This piece bolts a servo motor to its machine and holds the front bearing. 8,000 a year. Datum: mounting face and shaft axis, depths rearward; "x4" means every 90°.

- Machine: 110 square, ring 95 j6 x 3 high, M8 bolts on an 89 square or a 130 circle.
- Bearing 47 x 14, front face 1 deep, then a 0.2 shim and a DIN 472 circlip. A shaft circlip, 27 across, is fitted from the front.
- Stator at 20.5: recess 103.0 across, 2 deep. Outline 110 square, corners cut back through (55, 34), (38, 38), (34, 55), R6.
- M5 screws x4 at (49, 29), from the front, heads 8.5 x 3.65. 8 mm slotted spring pin at (-49, 29), standing 6.5 out, up to 8.5 across where it is free.
- Windings from radius 31 to 49.2, forward to 9.5 deep; three posts at 0°, 120° and 270°, to 5.5.
- Rotor, turning: 45 across from 17.5 deep, 57 across from 21.5.

Loads: 822 N radial, 120 N axial, 18 N m. IP41: vertical drips at most.

The volume pays for a die, so I cast it in A380 and turn only the ring, faces, bearing seat and spigot.

The bearing starts only 1 mm deep. A nose standing 1.5 mm in front of the face gives its lip 2.5 mm of metal and still stays inside the 3 mm ring. The 33 mm opening passes the shaft circlip. The seat is 47 N7, a light press fit.

Four radial slots 9 mm wide take both bolt patterns. Pockets 5.5 mm deep sink the screw heads 1.85 mm below the face, so the machine's plate sits flat.

Behind the face, a 3.5 mm web with eight ribs carries the bearing hub. The ribs stop 1 mm short of the windings. Cored holes thin the lobes, to keep the walls even.

A 102.9 mm spigot centres the stator. The pin's hole is 8.6 mm, so that it clocks the flange without fighting the spigot.

The part in CadQuery (millimetres):

```python
"""Front flange."""

import math
import cadquery as cq

FRAME = 110
LOBE_TIP = 34  # from the middle of a side to where the recess wall meets it
RECESS = 38  # inner corner of a recess, from both middle planes
LOBE_R = 6
LOBE_OUT, LOBE_ASIDE = 49, 29  # centre of a lobe
TIE_SPOT = (LOBE_OUT, LOBE_ASIDE)  # four lobes in a pinwheel take the tie screws
FREE_SPOT = (LOBE_OUT, -LOBE_ASIDE)  # the other four are cored, and one of them takes the pin
PIN_SPOT = (-LOBE_OUT, LOBE_ASIDE)  # the free lobe that takes the pin
STOCK = 0.5  # on faces that are machined
BORE_STOCK = 0.3  # at the mouth of a cored bearing seat
DRAFT = 1.5
CORE_DRAFT = 2
CAST_R = 1  # inside corners
LEAD_IN = 0.5  # chamfer of the ring and the bearing seat
SPIGOT_D, SPIGOT_H, SPIGOT_LEAD = 102.9, 1.8, 0.4  # centres each casting in the stack
ROOM_D = 100  # room for the coil ends
RIB_T = 2.5
PIN_HOLE_DEPTH = 8
PIN_SLIP = 8.6  # the pin is tight in the stack and the rear housing; the flange slips over it
LOBE_CORE_D, HEEL_CORE_D, HEEL_SPOT = 7.5, 4, (51.3, 21)  # cored holes in a lobe and at its heel
CORNER_R, PLATE_T, FLANGE_L = 10, 14, 20.5
RING_D, RING_H, RING_BORE = 95, 3, 90  # centring ring 95 j6, IEC 60072
DISH_Z = 1
NOSE_D, NOSE_H, OPENING_D = 56, 1.5, 33
SLOT_W, SLOT_SQUARE, SLOT_CIRCLE = 9, 89, 130  # for M8 bolts on the 89 square or the 130 circle
POCKET_W, POCKET_DEPTH, POCKET_BLEND = 12, 5.5, 1.5
TIE_HOLE = 5.5
WEB_T, FLANGE_RIBS, FLANGE_RIB_Z = 3.5, 8, 8.5
TIE_SEAT_Z = 10  # floor of the cored holes behind the tie screws' heads
BAY_W, BAY_REACH = 9, 53  # the room reaches out toward each ear
FRONT_HUB_D = 55
FRONT_OD = 47
FRONT_W = 14
FRONT_BEARING_Z = 1
FRONT_SHIM_T = 0.2
FRONT_SEAT_UNDER = 0.02
BORE_CLIP_T = 1.75
BORE_GROOVE_D, BORE_GROOVE_W = 49.5, 1.85  # DIN 472
BORE_CLIP_Z = FRONT_BEARING_Z + FRONT_W + FRONT_SHIM_T
BORE_GROOVE_Z = BORE_CLIP_Z + BORE_CLIP_T - BORE_GROOVE_W


def lean(depth, angle):
    """How far a face moves aside over depth at that angle."""
    return depth * math.tan(math.radians(angle))


def polar(radius, angle):
    return radius * math.cos(math.radians(angle)), radius * math.sin(math.radians(angle))


def turned(spot, angle):
    """A corner (x, y) or (x, y, radius), turned about the axis."""
    c, s = polar(1, angle)
    return (spot[0] * c - spot[1] * s, spot[0] * s + spot[1] * c, *spot[2:])


def pinwheel(spot):
    return [turned(spot, 90 * k) for k in range(4)]


def outline(corners):
    """A sketch through corners (x, y), rounded where they are (x, y, radius)."""
    wire = cq.Wire.makePolygon([cq.Vector(*corner[:2]) for corner in corners], close=True)
    for x, y, *radius in corners:
        if radius:
            spot = cq.Vector(x, y)
            vertex = min(wire.Vertices(), key=lambda v: (v.Center() - spot).Length)
            wire = wire.fillet2D(radius[0], [vertex])
    return cq.Sketch().face(wire)


def mirrored(half):
    """Corners above the x axis, completed by their mirror image below it."""
    return [(x, -y, *radius) for x, y, *radius in half] + half[::-1]


def rounded_square(size, radius):
    return cq.Sketch().rect(size, size).vertices().fillet(radius)


def drafted(section, start, amount, angle):
    """A solid from z = start over amount; section(inset) draws in at that angle."""
    near = section(0).moved(cq.Location((0, 0, start)))
    far = section(lean(abs(amount), angle)).moved(cq.Location((0, 0, start + amount)))
    return cq.Workplane("XY").placeSketch(near, far).loft(ruled=True)


def around(part, count, start=0):
    """Copies of a part, turned about the axis."""
    copies = [part.rotate((0, 0, 0), (0, 0, 1), start + 360 / count * k).val() for k in range(count)]
    return cq.Workplane(obj=cq.Compound.makeCompound(copies))


BODY_CORNERS = [turned(corner, 90 * k) for k in range(4) for corner in ((FRAME / 2, LOBE_TIP, LOBE_R), (RECESS, RECESS, LOBE_R), (LOBE_TIP, FRAME / 2, LOBE_R))]
HEEL_SPOTS = [spot for heel in mirrored([HEEL_SPOT]) for spot in pinwheel(heel)]
FLANGE_CORES = [(pinwheel(TIE_SPOT), LOBE_CORE_D, TIE_SEAT_Z), (pinwheel(FREE_SPOT), LOBE_CORE_D, DISH_Z + WEB_T), (HEEL_SPOTS, HEEL_CORE_D, FLANGE_RIB_Z)]
SLOT_FROM, SLOT_TO = SLOT_SQUARE / math.sqrt(2), SLOT_CIRCLE / 2


def spigot_cut(face, way):
    """Half section of what is turned off a casting's seat at z = face; its spigot points along way."""
    r, top = SPIGOT_D / 2, face + way * SPIGOT_H
    return [(FRAME, face), (r, face), (r, top - way * SPIGOT_LEAD), (r - SPIGOT_LEAD, top), (ROOM_D / 2 - 1, top), (ROOM_D / 2 - 1, top + way), (FRAME, top + way)]


def rib(hub_d, floor, height):
    """From a hub to the wall of the room, along +x: drafted, with a round top and filleted roots."""
    foot, sunk = RIB_T / 2 + 1.5 * CAST_R, floor - math.copysign(CAST_R, height)
    half = [(foot, sunk), (foot, floor), (RIB_T / 2, floor, CAST_R), (RIB_T / 2 - lean(abs(height), CORE_DRAFT), floor + height, CAST_R)]
    return (
        cq.Workplane("YZ", origin=(hub_d / 2 - CAST_R, 0, 0))
        .placeSketch(outline(half + [(-y, *rest) for y, *rest in half[::-1]]))
        .extrude((ROOM_D - hub_d) / 2 + 2 * CAST_R)
    )


def mounting_slot(mouth):
    """From its waist, halfway through the plate, to its mouth."""
    return drafted(
        lambda inset: cq.Sketch().slot(SLOT_TO - SLOT_FROM, SLOT_W - 2 * inset),
        PLATE_T / 2, mouth - PLATE_T / 2, -DRAFT,
    ).translate(((SLOT_FROM + SLOT_TO) / 2, 0, 0))


def tie_pocket():
    """The room for a tie screw's head, open to the flange's edge, with a blended floor."""
    width = POCKET_W - 2 * lean(POCKET_DEPTH, CORE_DRAFT)
    return (
        drafted(lambda inset: cq.Sketch().slot(POCKET_W, width - 2 * inset), POCKET_DEPTH, -POCKET_DEPTH - 2 * STOCK, -CORE_DRAFT)
        .translate((LOBE_OUT + POCKET_W / 2, LOBE_ASIDE, 0))
        .faces(">Z").edges().fillet(CAST_R)
    )


def at_mouth(e):
    """The upright edges where a tie pocket opens through the side of the plate."""
    c = e.Center()
    upright = abs(e.startPoint().z - e.endPoint().z) > POCKET_DEPTH / 2
    return max(abs(c.x), abs(c.y)) > FRAME / 2 - 1 and c.z < POCKET_DEPTH and upright


def flange_casting():
    face, back, floor = -STOCK, FLANGE_L + STOCK, DISH_Z + WEB_T
    crest, spigot_top = -RING_H - STOCK, back + SPIGOT_H
    seat, spigot, edge = FRONT_OD / 2 - BORE_STOCK, SPIGOT_D / 2 + STOCK, ROOM_D / 2 + 3
    section = [
        (edge, face), (RING_D / 2 + STOCK + lean(RING_H, 2 * DRAFT), face, CAST_R), (RING_D / 2 + STOCK, crest),
        (RING_BORE / 2 + lean(DISH_Z - crest, 2 * CORE_DRAFT), crest), (RING_BORE / 2, DISH_Z, CAST_R),
        (NOSE_D / 2, DISH_Z, CAST_R), (NOSE_D / 2 - lean(DISH_Z + NOSE_H, 2 * DRAFT), -NOSE_H, CAST_R),
        (OPENING_D / 2, -NOSE_H), (OPENING_D / 2 - lean(DISH_Z + NOSE_H, 2 * CORE_DRAFT), FRONT_BEARING_Z + STOCK),
        (seat - lean(FLANGE_L, DRAFT), FRONT_BEARING_Z + STOCK, CAST_R), (seat, back),
        (FRONT_HUB_D / 2, back), (FRONT_HUB_D / 2 + lean(back - floor, CORE_DRAFT), floor, CAST_R),
        (ROOM_D / 2 - lean(spigot_top - floor, CORE_DRAFT), floor, CAST_R), (ROOM_D / 2, spigot_top),
        (spigot, spigot_top), (spigot + lean(SPIGOT_H, 2 * DRAFT), back), (edge, back),
    ]
    # the plate, drafted from its back
    plate = drafted(lambda inset: rounded_square(FRAME - 2 * inset, CORNER_R - inset), PLATE_T, face - PLATE_T, DRAFT)
    # the neck
    neck = cq.Workplane("XY", origin=(0, 0, PLATE_T)).placeSketch(outline(BODY_CORNERS)).extrude(back - PLATE_T, taper=DRAFT)
    # ring, dish, nose, hub and spigot
    core = cq.Workplane("XZ").placeSketch(outline(section)).revolve(360, (0, 0, 0), (0, 1, 0))
    casting = (
        plate.union(neck)
        .cut(cq.Workplane("XY").cylinder(4 * FLANGE_L, edge - STOCK))
        .union(core)
        .union(around(rib(FRONT_HUB_D, floor, FLANGE_RIB_Z - floor), FLANGE_RIBS, 180 / FLANGE_RIBS))
        .cut(around(tie_pocket(), 4))
    )
    casting = casting.edges().filter(at_mouth).fillet(POCKET_BLEND)
    for mouth in (face, PLATE_T):  # mounting slots, cast to size from both sides
        casting = casting.cut(around(mounting_slot(mouth), 4, 45))
    for spots, d, bottom in FLANGE_CORES:
        casting = casting.cut(
            cq.Workplane("XY", origin=(0, 0, back)).pushPoints(spots).circle(d / 2).extrude(bottom - back, taper=DRAFT)
        )
    bay = drafted(
        lambda inset: rounded_square(BAY_W - 2 * inset, 1.5 * CAST_R - inset), spigot_top, floor - spigot_top, CORE_DRAFT
    ).translate((BAY_REACH - BAY_W / 2, 0, 0))
    return casting.cut(around(bay, 4, 45))


ring, seat, groove = RING_D / 2, (FRONT_OD - FRONT_SEAT_UNDER) / 2, BORE_GROOVE_D / 2
face_cut = [(FRAME, 0), (ring, 0), (ring, LEAD_IN - RING_H), (ring - LEAD_IN, -RING_H), (RING_BORE / 2, -RING_H), (RING_BORE / 2, -2 * RING_H), (FRAME, -2 * RING_H)]
seat_cut = [
    (0, FRONT_BEARING_Z), (seat, FRONT_BEARING_Z), (seat, BORE_GROOVE_Z), (groove, BORE_GROOVE_Z), (groove, BORE_GROOVE_Z + BORE_GROOVE_W),
    (seat, BORE_GROOVE_Z + BORE_GROOVE_W), (seat, FLANGE_L - LEAD_IN), (seat + LEAD_IN, FLANGE_L), (FRONT_HUB_D / 2 + 1, FLANGE_L),
    (FRONT_HUB_D / 2 + 1, FLANGE_L + 1), (0, FLANGE_L + 1),
]
flange = flange_casting()
for cut in (face_cut, seat_cut, spigot_cut(FLANGE_L, 1)):
    flange = flange.cut(cq.Workplane("XZ").polyline(cut).close().revolve(360, (0, 0, 0), (0, 1, 0)))
flange = (
    flange.copyWorkplane(cq.Workplane("XY", origin=(0, 0, FLANGE_L)))
    .pushPoints(pinwheel(TIE_SPOT)).hole(TIE_HOLE)
    .pushPoints([PIN_SPOT]).hole(PIN_SLIP, PIN_HOLE_DEPTH)
)

result = flange
```
